- Three of these hang the fixed contact board of a transformer's voltage selector under the steel tank cover.
- Datum: the selector's axis and the cover's underside. The pillars stand on radius 120 mm, 120° apart.
- The board is 6 mm laminate. Its upper face lies 110 mm below the cover, and it has a 9 mm hole for an M8 × 20 bolt at each pillar.
- A rotor 200 mm across turns between the pillars. It carries three live copper bridges, 36 × 12 mm, whose corners come within 44.2 mm of a pillar's axis at the end taps.
- Live studs with 14.3 mm heads stand on radius 85 mm, the nearest 22.5° to either side of each pillar. Keep 35 mm of oil between studs or bridges and earthed metal.
- Loads: about 5 N m of turning torque on the board, and three contact springs of 40 N that push it away from the cover.
- Works in hot mineral oil.
- Quantity: 360 a year.

A plain round post does this job, so I saw it from 15.875 mm S235 bar and tap one end. Steel lets the other end be welded to the cover.

The 110 mm length sets the board's height. Each pillar takes 5 / (3 × 0.12) = 14 N sideways. At the cover that bends it with 14 × 110 / 393 = 4 MPa, and the board moves about 0.01 mm, so the contacts stay in line.

Distance limits the thickness, not strength. The nearest stud is 52.7 mm away between centres, which leaves 37.6 mm of oil between the surfaces. At the end taps a bridge's corner comes nearer and leaves 36.2 mm, so the bar can't be more than 2 mm thicker. The rotor's edge passes 12 mm away.

The M8 thread is 18 mm deep. The bolt enters it by 14 mm after passing the board, so it clamps before it reaches the end of the thread.

The model, in CadQuery:

```python
"""Tap pillar. Z runs along its own axis, from the cover's underside at z = 0 down to the board."""

import cadquery as cq

PITCH = {5: 0.8, 6: 1, 8: 1.25, 10: 1.5, 12: 1.75, 16: 2}
TAP_DROP = 110
TAP_PILLAR_D = 15.875


def tapped(d, depth, mouth):
    """The half section of a blind tapped hole, from its mouth to the drill's point."""
    core, drilled = round(d - PITCH[d] + 0.01, 1) / 2, depth + 3 * PITCH[d]
    return [(r, mouth - z) for r, z in ((d / 2, 0), (d / 2, depth), (core, depth), (core, drilled), (0, drilled + 0.6 * core))]


result = (
    cq.Workplane("XZ")
    .polyline([(0, 0), (TAP_PILLAR_D / 2, 0), (TAP_PILLAR_D / 2, TAP_DROP), *tapped(8, 18, TAP_DROP)])
    .close()
    .revolve(360, (0, 0, 0), (0, 1, 0))
)
```
